On this part of a glue dispenser's head, an air cylinder drives a slide 40 mm along a ball rail, and the two must run parallel within 0.03 mm. Zero is the rail's centreline on its seat, level with the cylinder's lower end. The rail is 9 mm wide, from 94 to 14 mm below zero, with M3 screws at 24, 44, 64 and 84 mm below. The cylinder, 42 x 17 x 87 mm, stands upward from zero with its back 7 mm ahead of the seat, and takes M3 screws on the centreline at 15.5 and 65.5 mm. Behind, a block 40 wide and 28 high meets the part 10 mm behind the seat, centred 17 mm below zero, with M3 threads at ±9.5 and ±10 mm. A landing needle loads it with 81 N upward and up to 10 N m; 200 a year.

Parallelism rules the shape. The rail lies in a groove 9.1 mm wide and 1 deep. The cylinder's left side lies against a shoulder 2 mm high and 60 long. Groove, pad and shoulder are milled in one set-up, so the machine's own accuracy aligns these faces and nobody has to measure at assembly. But the rail must be pressed against the groove's left wall, and the cylinder against the shoulder, while their screws are tightened. Otherwise the groove's 0.1 mm of play lets the rail skew by 0.1 mm over its 80 mm, which is 0.05 over the stroke and too much.

The plate is 6061, black anodised, 28 mm wide and 170 long. It is 12 mm thick beside the rail and 18 behind the cylinder, whose pad must stand 7 mm ahead of the rail's seat. Above, it widens to the left only, to carry the shoulder.

At the rear a recess, 28.1 mm high and 1 deep, takes the block behind, so the upward push doesn't rest on screws in shear. Its four M3 screws enter from the front in 3.5 mm counterbores. Their heads lie below the surface, because the carriage passes over the lower two.

CAD program (CadQuery, mm):

```python
"""Back plate."""

import cadquery as cq

PITCH = {2: 0.4, 2.5: 0.45, 3: 0.5, 4: 0.7, 5: 0.8, 6: 1}
CLEAR = {2.5: 2.9, 3: 3.4, 4: 4.5, 5: 5.5, 6: 6.6}
SINK = {3: 6, 4: 8, 6: 11}  # counterbores
PIVOT = (48, -15)  # (y, z) of the axis on which the block behind tilts; it doesn't shape this part
CLAMP_Y = (10, PIVOT[0] + 20)
CLAMP_MID = -17
CLAMP_H = 28
BACK_SCREWS, BACK_SINK = [(x, CLAMP_MID + z) for x in (-9.5, 9.5) for z in (-10, 10)], 3.5
BACK_W, BACK_Z, PAD_H, KEY_DEPTH, KEY_PLAY = 28, (-94, 76), 7, 1, 0.1
RAIL = (9, 6.5, 80)
RAIL_Z = -54
RAIL_PITCH = 20
RAIL_HOLES = [(k - 1.5) * RAIL_PITCH for k in range(4)]
RAIL_GROOVE_END = -9
CYLINDER = (42, 17, 87)
CYLINDER_SCREW_ZS = (15.5, 65.5)
CYLINDER_TAP = 10
FENCE, FENCE_Z, FENCE_R = 2, 16, 6.5  # the cylinder's left side lies against this shoulder, parallel to the rail within 0.03
FENCE_X = (-CYLINDER[0] / 2 - FENCE, -CYLINDER[0] / 2)


def block(xs, ys, zs):
    return cq.Workplane("XY").box(abs(xs[1] - xs[0]), abs(ys[1] - ys[0]), abs(zs[1] - zs[0])).translate(
        (sum(xs) / 2, sum(ys) / 2, sum(zs) / 2)
    )


def both(size):
    return -size / 2, size / 2


BACK_Y = (-KEY_DEPTH, CLAMP_Y[0] + KEY_DEPTH)
BACK_OUTLINE = [(-BACK_W / 2, BACK_Z[0]), (BACK_W / 2, BACK_Z[0]), (BACK_W / 2, BACK_Z[1]), (FENCE_X[0], BACK_Z[1]), (FENCE_X[0], FENCE_Z), (-BACK_W / 2, FENCE_Z)]

plate = (
    cq.Workplane("XZ", origin=(0, BACK_Y[1], 0))
    .polyline(BACK_OUTLINE)
    .close()
    .extrude(BACK_Y[1] + PAD_H + FENCE)
    .edges("|Y")
    .edges(cq.selectors.NearestToPointSelector((-BACK_W / 2, (BACK_Y[1] - PAD_H - FENCE) / 2, FENCE_Z)))
    .fillet(FENCE_R)
)
plate = plate.cut(block((FENCE_X[1], BACK_W), (-PAD_H - FENCE, -PAD_H), BACK_Z))  # down to the cylinder's pad
plate = plate.cut(block(both(BACK_W), (-PAD_H, BACK_Y[0]), (BACK_Z[0], 0)))

# the rail's groove
groove = (
    cq.Workplane("XZ")
    .center(0, BACK_Z[0])
    .slot2D(2 * (RAIL_GROOVE_END - BACK_Z[0]), RAIL[0] + KEY_PLAY, 90)
    .extrude(KEY_DEPTH)
)
plate = plate.cut(groove)
plate = plate.cut(block(both(BACK_W), (CLAMP_Y[0], BACK_Y[1]), [CLAMP_MID + z for z in both(CLAMP_H + KEY_PLAY)]))  # the recess for the block behind

# blind tapped holes for the cylinder, drilled three pitches deeper
plate = (
    plate.copyWorkplane(cq.Workplane("XZ", origin=(0, -PAD_H, 0)))
    .pushPoints([(0, RAIL_Z + z) for z in RAIL_HOLES])
    .hole(3, PAD_H + BACK_Y[1])
    .pushPoints([(0, z) for z in CYLINDER_SCREW_ZS])
    .hole(3, CYLINDER_TAP)
    .pushPoints([(0, z) for z in CYLINDER_SCREW_ZS])
    .hole(3 - PITCH[3], CYLINDER_TAP + 3 * PITCH[3])
)
plate = (
    plate.copyWorkplane(cq.Workplane("XZ", origin=(0, BACK_Y[0], 0)))
    .pushPoints(BACK_SCREWS)
    .cboreHole(CLEAR[3], SINK[3], BACK_SINK, BACK_Y[1] - BACK_Y[0])
)

result = plate
```
